A brush roller's gearbox needs a lid that keeps hair out, grease in and the gears in place. On a line from the motor shaft, with heights from the case's back, a 2 mm pin carries a 45-tooth cluster at 19.95 mm with its top face at 11, and a 31-tooth gear at 35 mm has its top face at 6.5. This gear, of module 0.7, turns at 1,100 rpm, has an 8 mm square hole right through and nothing else to stop it sliding toward the lid; the cluster's wheel, 16.2 mm in radius, overlaps it from above. The case's rim is at height 12, with outer radii of 14, 19 and 14 mm about the three shafts, 2.2 mm screws pass at (6, −19) and (24, 23), and a wall stands at height 18; 100,000 a year.

Little force acts here, so a flat 2 mm plate of ABS will do, moulded with the features that hold the gears. It follows the case's outline, drawn in by 0.1 mm, and an ear reaches out to each screw.

The cluster is easy: a round boss about its pin comes down to 11.2 mm and leaves 0.2 of end play. The pin's outer end sits in a 2.05 mm hole through plate and boss, so it is held at both ends and the gears can't tilt it.

The roller's gear is harder to hold. Its middle is a square hole, and the cluster's wheel covers the side toward the motor. I therefore put a 3 mm peg on the far side, at 42.5 mm along the line. There it faces solid web, between the hole's corners and the tooth roots, and clears the wheel, which ends at 36.1. It stops at 6.7 mm, again with 0.2 of play.

The part in OpenSCAD (millimetres):

```openscad
// Drive lid.

$fn = 96;
eps = 0.01;

WALL = 2;
DRAFT = 0.6;
PLAY = 0.2;
SMALL = 2.2;
MODULE = 0.7;
PINION_TEETH = 12;
WHEEL_TEETH = 45;
ROLLER_TEETH = 31;
STAGE = MODULE * (PINION_TEETH + WHEEL_TEETH) / 2;
LAST_STAGE = MODULE * (PINION_TEETH + ROLLER_TEETH) / 2;
FACE = 4;
TIER = 4.5;
TIER_Z = [for (k = [0:2]) WALL + 0.5 + k * TIER];
PIN_D = 2;
DRIVE_L = STAGE + LAST_STAGE;
DRIVE_W = 14;
DRIVE_SCREWS = [[6, -19], [24, 23]];

JOURNAL_R = 7.5;

module disc(r, x = 0, y = 0) {
    translate([x, y]) circle(r);
}

module slot(a, b, r) {
    hull() {
        translate(a) circle(r);
        translate(b) circle(r);
    }
}

module bore(d, x, y, a, b) {
    translate([x, y, a - eps]) cylinder(d = d, h = b - a + 2 * eps);
}

module drive_outline(inset = 0) {
    r0 = 14 - inset;
    r1 = 19 - inset;
    hull() {  // tangents to the large wheel's round
        disc(r0);
        disc(r1, STAGE);
        disc(r0, DRIVE_L);
    }
}

module drive_ears(r) {
    for (s = DRIVE_SCREWS)
        slot([s[0] + (STAGE - s[0]) / 4, s[1] * 0.75], s, r);
}

// A round post hanging from level a down to level b, narrowing by the draft.
module post(r, x, a, b, draft = DRAFT) {
    translate([x, 0, b])
        cylinder(h = a - b + eps,
                 r1 = r - (a - b) * tan(draft),
                 r2 = r + eps * tan(draft));
}

low = DRIVE_W - WALL;

difference() {
    union() {
        translate([0, 0, low]) linear_extrude(DRIVE_W - low) {
            drive_outline(0.1);
            drive_ears(SMALL + 0.5);
        }
        post(2.6, STAGE, low, TIER_Z[1] + FACE + PLAY, 0);
        post(1.5, DRIVE_L + JOURNAL_R, low, TIER_Z[0] + FACE + PLAY);  // keeps the roller gear in
    }
    bore(PIN_D + 0.05, STAGE, 0, 0, DRIVE_W);
    for (s = DRIVE_SCREWS)
        bore(SMALL + 0.3, s[0], s[1], low, DRIVE_W);
}
```
